At each side of a gas grill's fire, a screen swings about an upright axis to keep heat on the meat and off the cook. Its two pivot pins end in 8 mm round knuckles, 12 mm long, which are welded to it at top and bottom, on the axis. Heights are from the lower bearing's top face: the burners glow from 107 to 559 mm, and a hood lip that the screen must pass under is at 613 mm. The casing's front is 16 mm behind the axis. The cook moves the screen by its free edge, by hand, many times a day. Both sides together take 3,000 a year.

The screen has to be light, stiff and pleasant to hold, so I bend it from 0.8 mm stainless 304 and polish it, which also breaks the laser-cut edges.

At the axis a 13 mm flange is folded at right angles. The 8 mm knuckles lie in that corner and touch both faces, so they are located without a jig and can be welded on two sides. The flange's corner swings within about 10 mm of the axis, well inside the 16 mm to the casing.

The screen is 584 mm high. Standing 24 mm above the bearing, it covers the whole glowing height and passes 5 mm under the lip. It reaches 113 mm from the axis. The last 20 mm is turned out by 35°, which stiffens the free edge; its corners are rounded to 4 mm. This edge is no hold for a bare hand: facing the burners, the edge takes in roughly 1.5 kW/m² and sheds about 18 W/m² per kelvin from its two faces, so it runs some 80 K above the kitchen, at about 100 °C, and bare metal burns at a second's touch from about 70 °C. So the cook takes a bakelite knob, 25 mm across and 15 mm high, whose M5 screw goes through a 5.5 mm hole at mid-height, 80 mm from the axis. A stainless spacer holds the knob 25 mm off the outer face. The turned edge stands out 11 mm, so fingertips on the knob stay some 14 mm clear of it. With the screen swung right back, the knob still clears the casing's side by about 10 mm and the gas knobs by nearly 12 mm. Turned upside down, the same piece serves the other side.

The part in FreeCAD (millimetres):

```python
"""Wing, the screen at the fire's side. About its pivot; the left one is the same piece upside down.

z = 0 is its mid-height, 316 mm above the lower bearing's top face. HOOD_LIP_Z and WING_Z
count from the grill's underside, 134 mm below that face.
"""

from math import cos, radians, sin, tan

import FreeCAD as App
import Part
from FreeCAD import Vector

THIN = 0.8
BEND_R = 1
HOOD_LIP_Z = 747
WING_GAP = 5
WING_Z = 158
WING_H = HOOD_LIP_Z - WING_GAP - WING_Z
WING_W, WING_BACK, WING_EDGE, WING_FOLD = 96, 9, 20, 35
KNUCKLE_D = 8
M5_CLEAR, KNOB_AT = 5.5, 80  # the insulated knob's screw, from the axis

r, fold = KNUCKLE_D / 2, radians(WING_FOLD)
tip_x, tip_y = r + WING_EDGE * sin(fold), -WING_W - WING_EDGE * cos(fold)


def edge_at(shape, point):
    return min(shape.Edges, key=lambda e: e.CenterOfMass.distanceToPoint(point))


# Section of the bent sheet: one face, then the other, each from the back to the folded edge
near = [Vector(-WING_BACK, r, 0), Vector(r, r, 0), Vector(r, -WING_W, 0), Vector(tip_x, tip_y, 0)]
far = [
    Vector(-WING_BACK, r + THIN, 0),
    Vector(r + THIN, r + THIN, 0),
    Vector(r + THIN, -WING_W + THIN * tan(fold / 2), 0),
    Vector(tip_x + THIN * cos(fold), tip_y + THIN * sin(fold), 0),
]

section = Part.Face(Part.makePolygon(near + far[::-1] + near[:1]))
section.translate(Vector(0, 0, -WING_H / 2))
wing = section.extrude(Vector(0, 0, WING_H))

# Bends, inside and outside
for inner, outer in [(near[1], far[1]), (far[2], near[2])]:
    wing = wing.makeFillet(BEND_R, [edge_at(wing, inner)])
    wing = wing.makeFillet(BEND_R + THIN, [edge_at(wing, outer)])

# Corners of the folded edge
tip = (near[3] + far[3]) * 0.5
wing = wing.makeFillet(4, [edge_at(wing, tip + Vector(0, 0, z)) for z in (-WING_H / 2, WING_H / 2)])

# Hole for the knob's screw, at mid-height so that it serves both sides
wing = wing.cut(Part.makeCylinder(M5_CLEAR / 2, r + 2 * THIN, Vector(0, -KNOB_AT, 0), Vector(1, 0, 0)))

result = wing
Part.show(result)
```
